- Sets the distance between the two ball bearings inside a belt idler pulley.
- Datum: the pulley's mid-width. The pulley is 35 mm wide, and the bearings, 6 mm wide each, end flush with its faces.
- One bearing's seat in the pulley is 6 mm deep. The other's is 6.3 mm, and a flat ram presses that bearing in by both rings until it meets the spacer.
- The fixed shaft through it measures 9.98 mm.
- The bearings' inner rings measure 13.8 mm outside. Their outer rings turn with the pulley at 1,200 rpm, and so does the pulley's 19 mm bore around the spacer.
- A nut on the shaft clamps inner rings and spacer together with about 5 kN. None of that force may pass through the balls.
- 300 a year.

The clamping force has to run from inner ring to inner ring, so this is a plain steel sleeve with two square faces. Its length is 35 - 2 x 6 = 23 mm, and that length alone sets the bearings' distance.

An outside diameter of 13 mm stays inside the inner rings' 13.8 mm, so the faces touch nothing that turns, and 3 mm remain to the pulley's bore. The 10.1 mm bore slips over the shaft with 0.12 mm of play.

Outer chamfers of 0.3 mm leave a ring of about 41 mm² at each face. Under 5 kN it carries about 120 MPa, which free-cutting steel bears. The sleeve is turned from bar, tumbled and blackened.

The model, in FreeCAD:

```python
"""Idler spacer. It stands on z = 0 with its axis along z; the pulley's mid-width is at z = 11.5."""

import FreeCAD as App
import Part
from FreeCAD import Vector

MAIN_PULLEY_W = 35
IDLER_BEARING = (10, 22, 6, 13.8)  # 6900, clearance C3: bore, outside, width, over the inner ring
IDLER_HEAD_D = 13
SPACER_PLAY = 0.1


def sleeve(outside, bore, length, edge=0.3):
    ring = Part.makeCylinder(outside / 2, length)
    ring = ring.makeChamfer(edge, [e for e in ring.Edges if isinstance(e.Curve, Part.Circle)])
    if bore:
        ring = ring.cut(Part.makeCylinder(bore / 2, length))
    return ring


IDLER_SPACER = (IDLER_HEAD_D, IDLER_BEARING[0] + SPACER_PLAY, MAIN_PULLEY_W - 2 * IDLER_BEARING[2])

result = sleeve(*IDLER_SPACER)
Part.show(result)
```
